Under a level tray in a drone's nose hangs a servo that rolls a camera about a fore-and-aft axis, 14 mm below the tray. The bracket joins servo and tray, with a 2 mm foam pad, 26 mm long and 30 mm wide, between it and the tray against vibration. The servo's case is 22.8 × 12.2 mm, with its longer side across the aircraft and its middle 5.3 mm to one side of the axis. Its ears span 32.3 mm, have holes 27.8 mm apart and face forward. The case reaches 15.9 mm behind the ears' seat. Camera and mount weigh up to 0.25 kg, centred 28 mm ahead of that seat, and see 3 g in turns and an assumed 10 g in landings. The servo must come out downward for repair. 200 a year.

The servo has to leave downward, so the bracket is an arch: two legs 5 mm wide beside the case, open below. The ears bear on the legs' front, where 1.7 mm pilot holes take tapping screws through a depth of 7.4 mm. The gap is 23.3 mm, 0.5 mm more than the case.

The arch carries a top plate 33.3 mm wide, 28 mm long and 2 mm thick. Its face is 12 mm above the axis, which leaves the pad's 2 mm. The plate reaches 18 mm behind the ears and 10 mm ahead, so it covers the whole pad.

The landing load is 0.25 × 9.81 × 10 = 24.5 N, about 32 mm ahead of the pad's middle and 5 mm to one side. That puts about 0.3 MPa on the pad's corner, so its adhesive must be tested at full payload. The bracket is printed in ASA on its top plate, which gives the pad a flat face.

The part in CadQuery (millimetres):

```python
"""Camera bracket. In the roll servo's own frame: its ears bear on z = 0, and y points up. The servo goes in from below, between the legs."""

import cadquery as cq

FLOOR_Z = 36
CASE_L = 22.8
CASE_W = 12.2
CASE_MID = -5.3
EARS = 32.3
EAR_PITCH = 27.8
BOSS_H = 7.4
PILOT = 1.7
ROLL_Z = 22
PAD_T = 2
BRACKET_PLATE = (-18, 28)  # from z, length
BRACKET_TOP = FLOOR_Z - PAD_T - ROLL_Z

legs = (
    cq.Workplane("XY", origin=(CASE_MID, 0, 0))
    .moveTo(0, (BRACKET_TOP - CASE_W / 2) / 2)
    .rect(EARS + 1, BRACKET_TOP + CASE_W / 2)
    .extrude(-BOSS_H)
    .moveTo(0, 0)
    .rect(CASE_L + 0.5, CASE_W + 0.5)
    .cutBlind(-BOSS_H)
    .rarray(EAR_PITCH, 1, 2, 1)
    .circle(PILOT / 2)
    .cutBlind(-BOSS_H)
)
plate = cq.Workplane("XY", origin=(CASE_MID, BRACKET_TOP - 2, BRACKET_PLATE[0])).box(
    EARS + 1, 2, BRACKET_PLATE[1], centered=(True, False, False)
)

result = legs.union(plate)
```
